- Job: one of two long side members of an unpowered roller stand. It carries one end of ten roller shafts.
- Datum: mid-length, the flat inner face towards the rollers, and the underside.
- Shafts: ten, 325 mm apart, symmetrical about mid-length, axes 58 mm up. Each has an M12 stud with a flat 4.5 mm below its axis. A nut with a 26 mm flange clamps the rail against a 17 mm shoulder. The shaft must not turn.
- Supports: under the rail at 0 and ±1,320 mm. Each takes two M8 bolts, ±31 mm along and 23 mm outward.
- Load: 441 N at each shaft; sag at most 2 mm.
- Room: up to 83 mm high, so stock clears it; up to 90 mm outward. Mass at most 10 kg.
- Length: at most 3 m.
- Indoors, with coolant and chips. 4,000 a year.

The rail needs depth for stiffness, a flat inner face for the shafts and a foot for the supports. A channel with both flanges outward gives all three. It is laser-cut from 2.66 mm S235, folded twice and powder coated.

- At 80 mm deep it weighs about 8.7 kg. Bending over the middle support is 1.47 N/mm × 1,320² / 8 = 320 N m, roughly 40 N/mm². Sag is about 0.3 mm.
- The shaft holes lie 22 mm below the top. The nut's flange then stays on flat web, 3.7 mm clear of the fold's radius.
- Each 12.5 mm hole is a D, its flat 4.75 mm below the axis. With 0.25 mm of play it stops the shaft turning.
- The lower flange is 40 mm wide, with 9 mm holes for the M8 bolts. The upper one is 28 mm.
- Two 5 mm holes near the ends hang the rail in the paint line.
- The holes are symmetrical, so one part serves both sides.

CAD program (build123d, mm):

```python
"""Rail. Channel along x; the back of the web lies on y = 0, the lower flange on z = 0."""

from build123d import *

LENGTH, WIDTH = 3000, 450
SHEET = 2.66  # 12 gauge; also the inside radius of the folds
RAIL_H, TOP_FLANGE, LOW_FLANGE = 80, 28, 40
SHAFT_DROP = 22  # roller axis below the top of the rail
ROLLERS, PITCH = 10, 325
SHAFT_HOLE, BOLT_HOLE = 12.5, 9  # for M12 and M8; the shaft's hole is a D
HOOK_HOLE, HOOK_X = 5, 1425  # the rail hangs by these in the paint line
CORNER = 2
SHAFT_FLAT, FLAT_PLAY = 4.5, 0.25  # below the axis; it lies in the rail's D, so the shaft can't turn with its nut
SPAN = 1320
BOLT_X, BOLT_Y = 31, 208
WEB_Y = WIDTH / 2 - LOW_FLANGE
ROLLER_XS = [PITCH * (i - (ROLLERS - 1) / 2) for i in range(ROLLERS)]
FRAME_XS = [-SPAN, 0, SPAN]
BOLT_XS = [x + dx for x in FRAME_XS for dx in (-BOLT_X, BOLT_X)]

with BuildPart() as rail:
    with BuildSketch(Plane.YZ) as section:
        Polygon((0, 0), (LOW_FLANGE, 0), (LOW_FLANGE, SHEET), (SHEET, SHEET), (SHEET, RAIL_H - SHEET),
                (TOP_FLANGE, RAIL_H - SHEET), (TOP_FLANGE, RAIL_H), (0, RAIL_H), align=None)
        fillet(section.vertices().group_by(Axis.X)[1], SHEET)
        fillet(section.vertices().group_by(Axis.X)[0], 2 * SHEET)
    extrude(amount=LENGTH / 2, both=True)
    fillet(rail.edges().filter_by(Axis.Z).filter_by_position(Axis.Y, TOP_FLANGE - 1, WIDTH), CORNER)
    with BuildSketch(*[Plane.XZ.shift_origin((x, 0, RAIL_H - SHAFT_DROP)) for x in ROLLER_XS]):
        Circle(SHAFT_HOLE / 2)
        split(bisect_by=Plane.ZX.offset(-SHAFT_FLAT - FLAT_PLAY))
    extrude(amount=-SHEET, mode=Mode.SUBTRACT)
    for d, xs in ((BOLT_HOLE, BOLT_XS), (HOOK_HOLE, (-HOOK_X, HOOK_X))):
        with Locations(*[(x, BOLT_Y - WEB_Y, SHEET) for x in xs]):
            Hole(d / 2, depth=SHEET)

result = rail.part
```
